- 50 a year, used in pairs.
- Each pair holds the foot of a linear actuator that tips a barrow's skip. The inner faces stand 30 apart.
- Datum: centre of the steel cross beam below, 30 wide and 50 high.
- The actuator's 12 mm pin lies 62 above and 9 behind the datum.
- Load: 4,500 N along the actuator, push or pull, shared by the pair. The actuator leans 4 to 12 degrees rearward as it works.
- The actuator's body begins 26 above the pin and is wider than the beam.
- The pin goes in from the side and must line up through the pair.
- Splashed with muck and water.

Each plate takes 2,250 N. In 5 mm S235 the pin bears on 12 x 5 mm, which gives 38 MPa, and the section beside the hole sees about 17 MPa. S235 is ample and welds straight to the beam.

The lean adds a level force of 4,500 x sin 12° / 2 = 470 N, forward in push and rearward in pull, acting 37 above the beam. The plate therefore sits on the beam's top and also runs 40 down its rear face, so welds on two faces share that moment.

The top is rounded and ends 18 above the pin, 8 below the actuator's body at rest, which leaves room for its swing.

The outline is laser cut. The hole is drilled to 12.2, and a jig pin through the pair holds both plates in line during welding. The hole is masked when the frame is coated.

CAD program (FreeCAD, mm):

```python
"""Actuator lug. Sits on the actuator beam and reaches down behind it.
x runs rearward and y up; the datum, the beam's centre, lies at (708, 170)."""

import FreeCAD as App
import Part
from FreeCAD import Vector

RIB_T = 5
RAIL = (30, 50)
FOOT_BEAM_Y, FOOT_BEAM_Z = 708, 170  # the beam that the actuator stands on
RAM_FOOT = (717, 232)
RAM_HOLE = 12.2


def wall(corners, thickness):
    """A flat wall that stands on the XY plane, through corners (x, y),
    or (x, y, radius) where one is rounded."""
    points = [Vector(c[0], c[1], 0) for c in corners]
    outline = Part.makePolygon(points + points[:1])
    solid = Part.Face(outline).extrude(Vector(0, 0, thickness))
    for x, y, radius in [c for c in corners if len(c) == 3]:
        middle = Vector(x, y, thickness / 2)
        edges = [e for e in solid.Edges if e.CenterOfMass.distanceToPoint(middle) < 0.001]
        solid = solid.makeFillet(radius, edges)
    return solid


def holes(shape, places, diameter, depth):
    """Cuts round holes from the XY plane along its normal."""
    for x, y in places:
        shape = shape.cut(Part.makeCylinder(diameter / 2, depth, Vector(x, y, 0)))
    return shape


(y, z), top, half = RAM_FOOT, FOOT_BEAM_Z + RAIL[1] / 2, RAIL[0] / 2
lug = wall([
    (FOOT_BEAM_Y - half, top),
    (FOOT_BEAM_Y + half, top),
    (FOOT_BEAM_Y + half, top - 40),
    (y + 20, top - 40, 6),
    (y + 18, z + 18, 17),
    (y - 18, z + 18, 17),
], RIB_T)
lug = holes(lug, [RAM_FOOT], RAM_HOLE, RIB_T)

result = lug
Part.show(result)
```
